This screw keeps one folding propeller blade on its pivot and clamps the propeller's hub to the motor. Heights are from the motor bell's top.

The hub ends in a round journal, 3.5 mm across at its top, 6.92 up, with a 2.1 mm hole through it. Below, the aluminium bell is tapped M2 x 0.4, 3.0 mm deep; don't come out underneath. The blade's eye turns round the journal. It has a 3.7 bore, is 5.8 across outside, and its top lies 0.12 below the journal's when it rests on the hub.

The journal takes the blade's outward pull. The screw must hold the blade down against its lift of 1.2 N, and keep its clamp at 13,000 rpm. Owners remove it with one small key when they change a blade. Eight go on each aircraft: 240,000 a year.

The screw's length follows from the stack: 6.92 mm of hub plus as much thread as the bell offers. At 9.5 mm it goes 2.58 into the 3.0 mm of thread and stays inside.

An ordinary M2 pan head, about 4 mm across, would barely overlap the eye's 3.7 bore. I make the head 5 mm, which covers 0.65 all round, and keep it flat at 1.3 high. It seats on the journal, not on the eye, so the blade stays free however tight the screw is.

A 1.5 mm hexagon socket, 1 mm deep, suits a small key. With 240,000 a year, cold heading in two blows and a rolled thread is the cheap way. The bolt steel 23MnB4 is hardened to class 10.9, so that so thin a screw can be tightened well, and blackened.

Tightening alone won't keep so short a screw from working loose as the rotor shakes, and a loose one can let a blade go. It therefore goes in with a drop of low-strength thread locker, which the small key can still undo. Owners must put on a fresh drop each time they change a blade, and the blade's instructions have to say so.

The part in build123d (millimetres):

```python
"""Blade screw."""

import math
from functools import cache
from build123d import *

BLADE_SCREW = {"head": (5, 1.3), "thread": (2, 9.5), "socket": (1.5, 1)}


def outline(points, z=0, at=Plane.XY):
    """A closed wire through corners (x, y) or (x, y, radius)."""
    spots, corners, edges = [Vector(*p[:2], z) for p in points], [], []
    for k, (spot, point) in enumerate(zip(spots, points)):
        back, on = spots[k - 1] - spot, spots[(k + 1) % len(spots)] - spot
        if len(point) == 2 or not point[2]:
            corners.append([spot])
            continue
        half = math.radians(back.get_angle(on)) / 2
        reach = min(point[2] / math.tan(half), 0.49 * back.length, 0.49 * on.length)
        back, on = back.normalized(), on.normalized()
        corners.append([spot + back * reach, spot + (back + on).normalized() * reach * (1 - math.sin(half)) / math.cos(half), spot + on * reach])
    for corner, following in zip(corners, corners[1:] + corners[:1]):
        edges += [Edge.make_three_point_arc(*corner)] if len(corner) == 3 else []
        edges.append(Edge.make_line(corner[-1], following[0]))
    return at * Wire(edges)


def turned(profile, at=Plane.XY):
    """Corners (r, z) turned about the plane's normal."""
    return at * Solid.revolve(Face(outline(profile, at=Plane.XZ)), 360, Axis.Z)


def blade_screw_profile(shank):
    """From the tip up; the wide head seats on z = 0."""
    (head, high), (_, long) = BLADE_SCREW["head"], BLADE_SCREW["thread"]
    return [(0, -long), (shank / 2 - 0.2, -long), (shank / 2, 0.2 - long), (shank / 2, 0), (head / 2, 0), (head / 2, high - 0.6), (head / 2 - 0.8, high), (0, high)]


@cache
def make_blade_screw():
    across, deep = BLADE_SCREW["socket"]
    with BuildPart() as screw:
        add(turned(blade_screw_profile(BLADE_SCREW["thread"][0])))
        with BuildSketch(Plane.XY.offset(BLADE_SCREW["head"][1])):
            RegularPolygon(across / 2, 6, major_radius=False, rotation=30)
        extrude(amount=-deep, mode=Mode.SUBTRACT)
    return screw.part


result = make_blade_screw()
```
